Two servos side by side drive the elbow of a small robot arm, and a strut on each outer side forms the forearm. We want a piece that ties both sides together close to the elbow, so that the servos can't twist the forearm against each other. Two a year.

Measured from the elbow axis, x along the forearm:
- The servos' outer discs are 73 mm apart over their faces and 22 mm across, each with four M2 threads on a 16 mm circle, at 45° to the forearm. The struts are screwed on by the same threads, outside your piece.
- The servo cases are 24 mm wide, round at the nose with a radius of 12 mm, and run backward. Plugs stand 2.5 mm out of both long sides, from 19.7 to 28.3 mm behind the axis.
- The forearm swings from -112° to +110°.

Each servo stalls at 1.8 N m.

A wide U of 1.5 mm 5052 aluminium does it: laser-cut, folded twice, no tooling. The cheeks are 73.4 mm apart inside, so it slides over the discs with 0.2 mm on each side. Each cheek is rounded to the disc's 22 mm and shares its four screws with the strut. At stall each screw carries 1.8/(4 × 0.008) = 56 N, which is only 19 MPa of bearing even if the cheek took it all.

The swing limits the web. It is 22 mm wide, with its outer face 23 mm ahead of the axis. That leaves 9.5 mm to the servos' noses. At -112° its corner comes round to 18.8 mm behind the axis and stops 1.9 mm short of the plugs, so it can't be much wider without moving them. It also stays 3.8 mm off the cases there. A deeper web would gain room from both: 1 mm more makes these gaps 2.5 and 4.7 mm. The web has two rings of small holes and a few larger ones.

The model, in CadQuery:

```python
"""Elbow fork."""

import cadquery as cq

SHEET = 1.5
BEND_R = 1.5
BEND = SHEET + BEND_R  # outside radius of a fold
PERF_PITCH = 8
M2_CLEAR, M3_CLEAR = 2.4, 3.4
DISC_SPAN = 33
DISC_CIRCLE = 16
FORK_PLAY = 0.4
CHEEK_R = 11
PAIR = 20  # the elbow's two servos, each from the middle
ARM_INSIDE = 2 * PAIR + DISC_SPAN
ELBOW_WEB = 23
HEAD_INSIDE = ARM_INSIDE + FORK_PLAY
HEAD_OUTSIDE = HEAD_INSIDE + 2 * SHEET


# The space between the cheeks, open at the sides and at the round end
inside = (
    cq.Workplane("XY")
    .box(2 * ELBOW_WEB, 4 * CHEEK_R, HEAD_INSIDE)
    .edges(">X and |Y")
    .fillet(BEND_R)
    .translate((-SHEET, 0, 0))
)

fork = (
    cq.Workplane("XY", origin=(0, 0, -HEAD_OUTSIDE / 2))
    .moveTo(0, -CHEEK_R)
    .lineTo(ELBOW_WEB, -CHEEK_R)
    .lineTo(ELBOW_WEB, CHEEK_R)
    .lineTo(0, CHEEK_R)
    .threePointArc((-CHEEK_R, 0), (0, -CHEEK_R))
    .close()
    .extrude(HEAD_OUTSIDE)
    .edges(">X and |Y")
    .fillet(BEND)
    .cut(inside)
)

# The pattern that screws a cheek to a servo's disc, through both cheeks
fork = (
    fork.copyWorkplane(cq.Workplane("XY", origin=(0, 0, HEAD_OUTSIDE / 2)))
    .polarArray(DISC_CIRCLE / 2, 45, 360, 4)
    .hole(M2_CLEAR)
    .pushPoints([(0, 0)])
    .hole(6)
)

# Holes in the web: a grid in the middle, and a ring around a larger hole at each servo
fork = (
    fork.copyWorkplane(cq.Workplane("YZ", origin=(ELBOW_WEB, 0, 0)))
    .rarray(PERF_PITCH, PERF_PITCH, 2, 2)
    .hole(M3_CLEAR)
)
for z in (-PAIR, PAIR):
    fork = (
        fork.copyWorkplane(cq.Workplane("YZ", origin=(ELBOW_WEB, 0, z)))
        .pushPoints([(0, 0)])
        .hole(M3_CLEAR)
        .polarArray(7, 0, 360, 8)
        .hole(M2_CLEAR)
    )

result = fork
```
